Wanted: the metal body of a lifting door for a 700 C glass furnace.

- Datum: x outward from the furnace's end face, y from mid-door, z from the door's lower edge when shut.
- The mouth is 1,600 wide and reaches up to z 97. The door rises by 100 at 200 mm/s.
- It holds an insulating board between x 1 and 63, which faces the furnace.
- A lifting bar 40 wide and 1,200 long is welded on top, over x 25 to 65; its underside is at z 168.
- Guide posts stand at both ends, their inner sides at y 812 either way.
- Shut, the door sits on a brick sill 65 deep.
- The body warms by up to 150 K.
- Two per furnace, 40 a year.

Width is the tight dimension. The pan must lap the 1,600 mouth yet pass between posts 1,624 apart. At 1,616 it laps by 8 a side and leaves 4. Warmed by 150 K, stainless grows by 17e-6 x 150 x 1,616 = 4 mm, 2 at each end, so it still runs free.

A single sheet, 2 mm thick, is folded to a channel 168 high and 60 deep that opens toward the furnace. Its flanges end at x 5, so the board stands 4 proud and shields the metal edges from the mouth. The ends stay open, and the board is set in from the furnace side. The flanges stiffen the long door, and the upper one is the seat for the lifting bar.

Stainless 304 doesn't scale at this heat and needs no paint. Lifted by 100, the pan's lower edge clears the mouth by 3.

The model, in CadQuery:

```python
"""Door pan."""

import cadquery as cq

GLASS = (3000, 1500, 6)  # a full load, in the furnace
SHEET = 2
BEND = 2  # inside radius
BED_HALF = GLASS[1] / 2 + 50  # of the rollers' faces and both mouths
DOOR_HALF = BED_HALF + 8
DOOR_HIGH = 168
DOOR_OFF = (5, 65)

near, far = DOOR_OFF

hollow = (
    cq.Workplane("XY", origin=(near, 0, SHEET))
    .box(far - near - SHEET, 2 * DOOR_HALF, DOOR_HIGH - 2 * SHEET, centered=(False, True, False))
    .faces(">X")
    .edges("|Y")
    .fillet(BEND)
)

result = (
    cq.Workplane("XY", origin=(near, 0, 0))
    .box(far - near, 2 * DOOR_HALF, DOOR_HIGH, centered=(False, True, False))
    .faces(">X")
    .edges("|Y")
    .fillet(BEND + SHEET)
    .cut(hollow)
)
```
